- An air receiver is closed by two dished heads, each butt-welded to the shell. This part lies inside the joint, lines up both edges and supports the root of the weld.
- Shell and heads are P355, 500 mm outside and 490 mm inside. The weld goes right through and is laid from outside only, because nobody can reach inside the closed receiver.
- Measured from the seam, the head stays cylindrical for 25 mm. On the shell side the edge of a drain hole lies 37 mm away, at the bottom, and must stay open.
- The part stays in the receiver for life, in wet air at 16 bar, 24 bar on test. Water must be able to run to the drain.
- Two per machine, 1,200 a year.

With no access from inside, molten metal at the root needs something to lie on, and the head needs something to sit on while it is welded. One ring does both.

It is a strip of P355 rolled to a ring. The weld melts into it, so it is the same steel as the shell and heads.

The outside is drawn at 489.8 mm, 0.1 mm a side less than the bore, so that the two edges step only slightly. A closed ring can't be counted on to go in: a rolled shell and a pressed head of this size stray from round and from size by a millimetre or more. So this one has a gap, and is drawn as it lies in the bore: it is rolled wider, to about 520 mm outside, and squeezed in by hand, so that it springs out until it touches. That bends it by only 75 N/mm². At 25 mm wide it reaches 12.5 mm into each part. That stays on the head's cylindrical skirt and 24.5 mm short of the drain hole.

The ring is 3 mm thick. Air presses on both of its faces, so it holds no pressure itself. Welded to the shell, it stretches along with it, at about 80 N/mm² at 16 bar and 120 on test. P355 yields at 355, so it needs no more for strength. A thicker ring would only be harder to spring against the bore.

A closed ring doesn't let the water run to the drain either: about 3 mm stands behind it in each head for good, and rusts the wall there. So the ring is open by 20 mm, and each is fitted with its gap at the bottom: a strip 1,510 mm long, sprung against the bore and tacked to the shell at the top only, so that its ends still give as the head is pushed on. The gap lets the water out, and lets the ring follow the bore as it really is. The seam has no backing there, so that stretch is first TIG-welded right through from outside, to 30 mm past each end of the strip, with a root bead no higher than 1 mm: no deeper water than that stays in the head. The rest of the seam is laid by submerged arc, which would burn through over the gap: it starts and stops on the last 20 mm of the TIG weld at either end, where the strip lies underneath.

The part in build123d (millimetres):

```python
"""Backing ring."""

from functools import cache
from build123d import *

Z = Vector(0, 0, 1)
ORIGIN = (0, 0, 0)
TANK_R, TANK_WALL = 250, 5
BACKING_W, BACKING_T, BACKING_D = 25, 3, 2 * (TANK_R - TANK_WALL) - 0.2  # strip under each girth seam
BACKING_GAP = 20  # between the strip's ends, as squeezed into the bore; it is rolled to 520 outside


def facing(point, way, x=None):
    """A sketch plane at point whose normal is way."""
    return Plane(origin=point, x_dir=x, z_dir=way)


def turned(points, start=ORIGIN, way=Z, mode=Mode.ADD):
    """A profile of (radius, height) revolved about way."""
    radial = facing(start, way).x_dir
    with BuildSketch(facing(start, radial.cross(way), radial)) as profile:
        Polygon(*points, align=None)
    revolve(profile.sketch.faces(), Axis(start, way), mode=mode)


def sleeve(outside, inside, z0, z1, mode=Mode.ADD):
    turned([(inside / 2, z0), (outside / 2, z0), (outside / 2, z1), (inside / 2, z1)], mode=mode)


@cache
def make_backing_ring():
    """It centres the head on the shell, and carries the root of the butt weld. Its gap is fitted at the bottom, and lets water run to the drain."""
    with BuildPart() as part:
        sleeve(BACKING_D, BACKING_D - 2 * BACKING_T, -BACKING_W / 2, BACKING_W / 2)
        with Locations((BACKING_D / 2, 0, 0)):
            Box(4 * BACKING_T, BACKING_GAP, 2 * BACKING_W, mode=Mode.SUBTRACT)
    return part.part


result = make_backing_ring()
```
